The camera head of a pipe crawler is rolled by this gear, at 52 degrees a second and with up to 2 N m. It sits on a 20 mm shaft with a 3 mm key that stands 1.2 mm proud. Measured from the rear face of the shaft's ball bearing, whose inner ring is 23.8 mm across, the bearing's housing ends at 1 mm, the shaft's circlip is at 7 mm and the gear case's floor at 9 mm. A steel pinion of 17 teeth, module 1, runs 33 mm away, with its teeth from 1.5 to 7 mm. The space is dry and closed, and 150 are needed a year.

Centres of 33 mm with a 17-tooth pinion of module 1 leave 2 x 33 - 17 = 49 teeth, a ratio of 2.9.

The force at the teeth is 2/0.0245 = 82 N. On a face 5.5 mm wide that gives about 82/(5.5 x 0.41) = 36 MPa at the root, which brass carries easily. C360 also turns and hobs fast and runs well against a steel pinion, and in a dry case it needs no coating.

The teeth must stay off the bearing's housing, so a hub 23.8 mm across reaches 1.5 mm forward and touches only the inner ring. That leaves 0.5 mm between teeth and housing. The whole gear is 7 mm long and fills the space between bearing and circlip.

The bore is 20.02 mm, for a sliding fit. The keyway goes 1.4 mm deep, 0.2 mm more than the key needs. Each tooth is thinned by 0.06 mm for backlash.

The part in build123d (millimetres):

```python
"""Roll gear."""

from math import acos, cos, pi, radians, sin, tan
from build123d import *

B6804 = (20, 32, 7)
KEY = 3
ROLL_M = 1
ROLL_GEAR_Z = 49
ROLL_GEAR_W = 5.5
ROLL_GEAR_L = 7
TILT_M = 0.8
TILT_BACKLASH = 0.02  # for the tilt drive's gears only; this gear's teeth lose 0.06


def level(z):
    return Plane.XY.offset(z)


def rounded(u0, u1, v0, v1, r=0):
    with BuildSketch() as sketch:
        with Locations(((u0 + u1) / 2, (v0 + v1) / 2)):
            RectangleRounded(u1 - u0, v1 - v0, r) if r else Rectangle(u1 - u0, v1 - v0)
    return sketch.sketch


def disc(d, at=(0, 0)):
    with BuildSketch() as sketch:
        with Locations(at):
            Circle(d / 2)
    return sketch.sketch


def pad(plane, outline, amount, mode=Mode.ADD):
    extrude(plane * outline, amount=amount, dir=plane.z_dir, mode=mode)


def pocket(plane, outline, amount):
    pad(plane, outline, amount, Mode.SUBTRACT)


def turned(profile):
    """A solid about z through corners (radius, z)."""
    with BuildPart() as solid:
        with BuildSketch(Plane.XZ):
            Polygon(*profile, align=None)
        revolve(axis=Axis.Z)
    return solid.part


def half_tooth(module, teeth, radius, backlash):
    """Half the angle that a 20 degree involute tooth fills at that radius."""
    involute = lambda angle: tan(angle) - angle
    base = module * teeth / 2 * cos(radians(20))
    return (pi / 2 - backlash / module) / teeth + involute(radians(20)) - involute(acos(min(base / radius, 1)))


def backlash(module):
    return TILT_BACKLASH if module == TILT_M else 0.06 * module


def gear_outline(module, teeth):
    """Spur gear with a tooth on +x."""
    pitch = module * teeth / 2
    root, tip = pitch - 1.25 * module, pitch + module
    start = max(pitch * cos(radians(20)), root + 0.3 * module)
    radii = (start, (start + tip) / 2, tip)
    half = [half_tooth(module, teeth, r, backlash(module)) for r in radii]
    foot = min(half[0] + 0.12 * module / root, 0.85 * pi / teeth)
    polar = lambda r, angle: (r * cos(angle), r * sin(angle))
    edges = []
    for k in range(teeth):
        mid, step = 2 * pi * k / teeth, 2 * pi / teeth
        for side in (-1, 1):
            edges.append(Edge.make_line(polar(root, mid + side * foot), polar(start, mid + side * half[0])))
            edges.append(Edge.make_three_point_arc(*(polar(r, mid + side * h) for r, h in zip(radii, half))))
        edges.append(Edge.make_three_point_arc(polar(tip, mid - half[2]), polar(tip, mid), polar(tip, mid + half[2])))
        edges.append(Edge.make_line(polar(root, mid + foot), polar(root, mid + step - foot)))
    return Face(Wire(edges))


def tip_radius(module, teeth):
    return module * (teeth / 2 + 1)


def keyway(bore):
    """Hub keyway for the 3 mm key, on +x."""
    return rounded(0, bore / 2 + 1.4, -KEY / 2, KEY / 2)


def gear_blank(bore, tip, z0, z1, hub=0, length=None):
    """Teeth from z0 to z1, on a hub that starts at z = 0."""
    r = bore / 2
    front = [(r + 0.3, 0), (hub / 2, 0), (hub / 2, z0)] if z0 else [(r + 0.3, 0)]
    end = length or z1
    return [(r, 0.3), *front, (tip, z0), (tip, z1), *([(hub / 2, z1), (hub / 2, end)] if length else []), (r + 0.3, end), (r, end - 0.3)]


def spur_gear(blank, module, teeth, z0, z1):
    """The turned blank with its teeth cut."""
    with BuildPart() as gear:
        add(turned(blank))
        rim = disc(2 * tip_radius(module, teeth) - 5 * module)
        pocket(level(z0), disc(2 * tip_radius(module, teeth) + 2) - rim, z1 - z0)
        pad(level(z0), gear_outline(module, teeth) - rim, z1 - z0)
    return gear.part


ROLL_GEAR_TEETH = (ROLL_GEAR_L - ROLL_GEAR_W, ROLL_GEAR_L)
ROLL_GEAR_BLANK = gear_blank(B6804[0] + 0.02, tip_radius(ROLL_M, ROLL_GEAR_Z), *ROLL_GEAR_TEETH, hub=23.8)

with BuildPart() as gear:
    add(spur_gear(ROLL_GEAR_BLANK, ROLL_M, ROLL_GEAR_Z, *ROLL_GEAR_TEETH))
    pocket(Plane.XY, keyway(B6804[0]), ROLL_GEAR_L)

result = gear.part
```
